Behind each plunger of a water pump, a few drops can creep along the rod toward the oil seal. Something on the rod must throw them off first.

- The rod is 18 mm across and has a shoulder with a flat face 16.8 mm across, and a nose of 9.98 mm diameter and 5 mm length in front of it
- This part sits against the shoulder; a spacer and the plunger are clamped on top
- It passes the full plunger thrust, 5.3 kN, 24 times a second
- It moves 18 mm to and fro inside a sleeve of 23 mm bore
- At the ends of the stroke the shoulder comes within 1 mm of the oil seal behind and 2 mm of a seal housing in front
- Water up to 60 °C

18,000 are needed each year.

A flat stainless 304 ring does the job: it resists the water and can be stamped from strip, then tumbled to take off the burrs.

The outside is 22 mm. That stands 2 mm proud of an 18 mm rod, enough to interrupt a creeping film, and leaves 0.5 mm to the sleeve all round. The 10.2 mm hole drops over the nose with 0.1 mm of play each side.

It is 1 mm thick, so 1 mm remains to the front seal housing at the end of the stroke. The thrust passes straight through the metal between hole and shoulder edge: 5.3 kN on about 139 mm² is 38 MPa, low for this steel.

The model, in FreeCAD:

```python
"""Slinger."""

import FreeCAD as App
import Part
from FreeCAD import Vector

WASHER_T = 1
WASHER_BORE = 10.2
SLINGER_D = 22

disc = Part.makeCylinder(SLINGER_D / 2, WASHER_T)
bore = Part.makeCylinder(WASHER_BORE / 2, WASHER_T + 2, Vector(0, 0, -1))

result = disc.cut(bore)
Part.show(result)
```
